This is the outer half of a sliding steering shaft, 200,000 a year; distances run from the upper joint's centre. A fork's socket takes one end, from 24 to 31.5 mm, 27.7 mm across with two flats 25.2 apart, and its 35 mm end face is there for joining. Inside slides a plastic-coated head, 60 mm long, with teeth at 30 degree spacing, two of them merged: tips 10.55 mm from the axis and 2.35 wide, flanks leaning 30 degrees, roots at 9.35. Seen from the shank's side, the merged pair is centred 45 degrees anticlockwise from the middle of one of the socket's flats. Its middle 46 mm carries up to 231 N m. The head's 45 degree tail must stop with its 18.2 mm rear edge at 282.35 mm and hold 500 N, while the 17.5 mm shank passes. A 10 mm long plug with a 22.3 mm barb ends at 108 mm and stops the head there. A sleeve grips a 24 mm seat from 130 to 278.5 mm, with a 23.4 mm bead at 248 to 250.7.

The tube must carry torque, guide the head and keep it in. I start from drawn S355 tube, 28 x 5 mm, ordered with 450 MPa yield.

- The wide end is opened to 21.5 mm as far as 108 mm. The grooves reach 21.4 mm, so the broach runs out freely.
- The grooves have 0.03 mm of play on each flank and 0.1 at tips and roots.
- The neck is turned to 24 mm for the sleeve. Its wall over the grooves is 1.3 mm, and 231 N m gives about 400 MPa equivalent.
- A 23.3 mm notch takes the sleeve's bead. At most about 60% of the torque crosses it, with the shaft pulled right out.
- A groove of 22.6 mm holds the plug's barb.
- Two flats, 25 mm apart, clock the tube in its fork.
- The mouth is a 1.25 mm lip, closed by a conical die to 18 mm once the head is in. Its 45 degree cone matches the head's tail.

The part in OpenSCAD (millimetres):

```openscad
/* Outer tube. */

$fn = 96;
eps = 0.01;

TUBE_YOKE_L = 31.5;
SOCKET = 24;

// two flats on the tube's end clock it and back up the weld
SPIGOT_D = 27.5;
FLATS = 25;
FLATS_R = 6.5;

TUBE_X = SOCKET + 0.5;
TUBE_D = 28;
NECK_D = 24;
TAPER_START = 110;
TAPER_END = 123;
SPLINE_END = 279.5;

// the mouth, closed to a 45 degree cone
LIP_T = 1.25;
LIP_X = 1.2;
LIP_BORE = 18;
LIP_L = 3.9;

// the spline is broached in the drawn tube instead of swaged on a mandrel
TUBE_BORE = 21.5;
SPLINE_START = 108;

PLUG_L = 10;

// groove for the plug's barb, and the end play of a snapped piece
CATCH_D = 22.6;
CATCH_W = 3;
SNAP_PLAY = 0.3;

SHAFT_D = 17.5;
TEETH = 12;
TOOTH_ROOT = SHAFT_D / 2;
TOOTH_TIP = 10;

// the plastic teeth over them, cut to size after moulding
FILM = 0.55;
COAT_TIP_W = 2.35;
COAT_FLANK = 30;

FLANK_PLAY = 0.03;
TIP_PLAY = 0.1;
SLEEVE_X = 122;
BEAD_X = 126;
BEAD_W = 2.7;
NOTCH_D = 23.3;
CATCH_X = SPLINE_START - PLUG_L - SNAP_PLAY;
NOTCH_X = SLEEVE_X + BEAD_X - SNAP_PLAY;
NOTCH_W = BEAD_W + SNAP_PLAY;

closed = true;

r = NECK_D / 2;
bore = NECK_D / 2 - LIP_T;

// Outline of equal teeth round the origin, from one flank's (radial, half width) corners.
function toothed(count, flank) =
    let (tooth = concat([for (p = flank) [p.x, -p.y]],
                        [for (i = [len(flank) - 1 : -1 : 0]) flank[i]]))
    [for (k = [0 : count - 1], p = tooth)
        let (a = 360 * k / count)
        [p.x * cos(a) - p.y * sin(a), p.x * sin(a) + p.y * cos(a)]];

// The coated teeth, grown by play on their flanks and by relief at tips and roots.
// The second and third teeth are one block, so that the halves go together at one angle only.
function coated(play = 0, relief = 0) =
    let (root = TOOTH_ROOT + FILM - 0.15,
         tip = TOOTH_TIP + FILM,
         outline = toothed(TEETH, [for (u = [root, tip])
             [u + relief,
              COAT_TIP_W / 2 + (tip - u - relief) * tan(COAT_FLANK) + play / cos(COAT_FLANK)]]))
    [for (i = [0 : len(outline) - 1]) if (i < 7 || i > 8) outline[i]];

// Points of an arc between two angles.
function arc(centre, radius, from, to, steps = 12) =
    [for (i = [0 : steps])
        let (a = from + (to - from) * i / steps)
        centre + radius * [cos(a), sin(a)]];

// The section of the tube's end, round with two flats.
module spigot() {
    offset(r = FLATS_R) offset(delta = -FLATS_R)
        intersection() {
            circle(d = SPIGOT_D);
            square([FLATS, 2 * TUBE_D], center = true);
        }
}

// An (x, radius) profile revolved about x.
module turned(profile) {
    rotate([0, 90, 0])
        rotate_extrude()
            polygon([for (p = profile) [p.y, p.x]]);
}

// A 90 degree cone with its mouth at x and its tip that way along x.
module countersink(x, d, way) {
    turned([[x - way * eps, 0], [x - way * eps, d / 2], [x, d / 2], [x + way * d / 2, 0]]);
}

// A (y, z) section drawn out along x.
module prism(start, end) {
    translate([start, 0, 0])
        rotate([90, 0, 90])
            linear_extrude(end - start)
                children();
}

module lip() {
    if (closed) { // a conical die closes the mouth behind the shaft's head, as the pull-out stop
        end = LIP_X + bore - LIP_BORE / 2;
        wall = LIP_T * sin(45);
        bend = [LIP_X - LIP_T * tan(22.5), bore - LIP_T];
        turned(concat(
            [[-eps, bore]],
            arc(bend, LIP_T, 90, 45),
            [[end, LIP_BORE / 2], [end + wall, LIP_BORE / 2 + wall]],
            arc(bend, 2 * LIP_T, 45, 90),
            [[-eps, r]]
        ));
    } else {
        turned([[-eps, bore], [-eps, r], [LIP_L, r], [LIP_L, bore]]);
    }
}

module tube() {
    difference() {
        union() {
            turned([
                [TUBE_YOKE_L, 0], [TUBE_YOKE_L, TUBE_D / 2],
                [TAPER_START, TUBE_D / 2], [TAPER_END, r],
                [NOTCH_X, r], [NOTCH_X, NOTCH_D / 2],
                [NOTCH_X + NOTCH_W, NOTCH_D / 2], [NOTCH_X + NOTCH_W, r],
                [SPLINE_END, r], [SPLINE_END, 0]
            ]);
            prism(TUBE_X, TUBE_YOKE_L + eps) spigot();
        }
        turned([
            [TUBE_X - eps, 0], [TUBE_X - eps, TUBE_BORE / 2],
            [CATCH_X, TUBE_BORE / 2], [CATCH_X, CATCH_D / 2],
            [CATCH_X + CATCH_W, CATCH_D / 2], [CATCH_X + CATCH_W, TUBE_BORE / 2],
            [SPLINE_START, TUBE_BORE / 2], [SPLINE_START, 0]
        ]);
        prism(SPLINE_START - eps, SPLINE_END + eps)
            polygon(coated(FLANK_PLAY, TIP_PLAY));
        countersink(SPLINE_END, 2 * bore, -1);
    }
    translate([SPLINE_END, 0, 0]) lip();
}

tube();
```
